One side plate of a crane's leaning box column. Datum: slewing axis x 0, ground z 0, x toward the load.

It stands on the turntable at z 526, where x -185 to 185 is free. At the top it holds a bearing housing of 69.7 mm diameter, centred at (-430, 2010). Two webs, 5 mm thick and 130 mm wide, join it to the opposite plate.

Two 12 mm hoses, a 9 mm cable and a 4 mm lead must pass sideways through it near z 660, over a rubber edge trim 1.5 mm thick. The column's foot sees 8 kN m in the plate's plane, shared with the other plate and the webs. The housing loads each side with about 12 kN at proof load. Used outdoors, 60 a year.

The bending moment is largest near the foot and falls toward the housing, so the plate tapers: 170 mm long at the turntable, ending in a 55 mm radius round the housing. It is 5 mm S355, laser-cut and welded. The straight foot edge sits directly on the turntable.

The housing goes through a 70 mm hole and is welded round. That leaves 20 mm of plate beyond the hole.

The hose window is a slot of 140 x 70 mm at (-40, 660). This is the middle of the plate at that height, where bending stress is least, and about 44 mm remains on each side. It costs the box only about 1.5% of its bending stiffness there. Round ends avoid sharp corners, and the slot leans with the column. With the trim fitted it is 137 x 67 mm clear.

The part in CadQuery (millimetres):

```python
"""Column window side, drawn lying flat: x is the brief's x, y is its height z, and the thickness runs along the program's z."""

import math
import cadquery as cq

DECK_TOP = 450
SEAT_DEPTH, RING_H, RING_STEP = 1, 46, 12
RING_Z = DECK_TOP - SEAT_DEPTH
TABLE_Z, TABLE_T = RING_Z + RING_STEP + RING_H - SEAT_DEPTH, 20
TABLE_TOP = TABLE_Z + TABLE_T
SHOULDER = (-430, 2010)
COLUMN_T = 5
COLUMN_BASE = 85
COLUMN_HEAD_R = 55
COLUMN_WINDOW = (-40, 660, 140, 70)  # x, z, length, width
SHOULDER_BOSS_D = 70


def polar(r, angle, centre=(0, 0)):
    return centre[0] + r * math.cos(math.radians(angle)), centre[1] + r * math.sin(math.radians(angle))


def tangent(a, b):
    """The straight from circle a to circle b, each (x, y, r), with the metal on its left."""
    heading = math.degrees(math.atan2(b[1] - a[1], b[0] - a[0]) - math.acos((a[2] - b[2]) / math.dist(a[:2], b[:2])))
    return polar(a[2], heading, a), polar(b[2], heading, b)


COLUMN_SIDE = [(-COLUMN_BASE, TABLE_TOP, 0), (COLUMN_BASE, TABLE_TOP, 0), (*SHOULDER, COLUMN_HEAD_R)]

front_foot, front_head = tangent(COLUMN_SIDE[1], COLUMN_SIDE[2])
back_head, back_foot = tangent(COLUMN_SIDE[2], COLUMN_SIDE[0])
lean = math.degrees(math.atan2(front_head[1] - front_foot[1], front_head[0] - front_foot[0]))

result = (
    cq.Workplane("XY")
    .moveTo(*back_foot)
    .lineTo(*front_foot)
    .lineTo(*front_head)
    .tangentArcPoint(back_head, relative=False)
    .close()
    .moveTo(*SHOULDER)
    .circle(SHOULDER_BOSS_D / 2)
    .moveTo(*COLUMN_WINDOW[:2])
    .slot2D(*COLUMN_WINDOW[2:], angle=lean)
    .extrude(COLUMN_T)
)
```
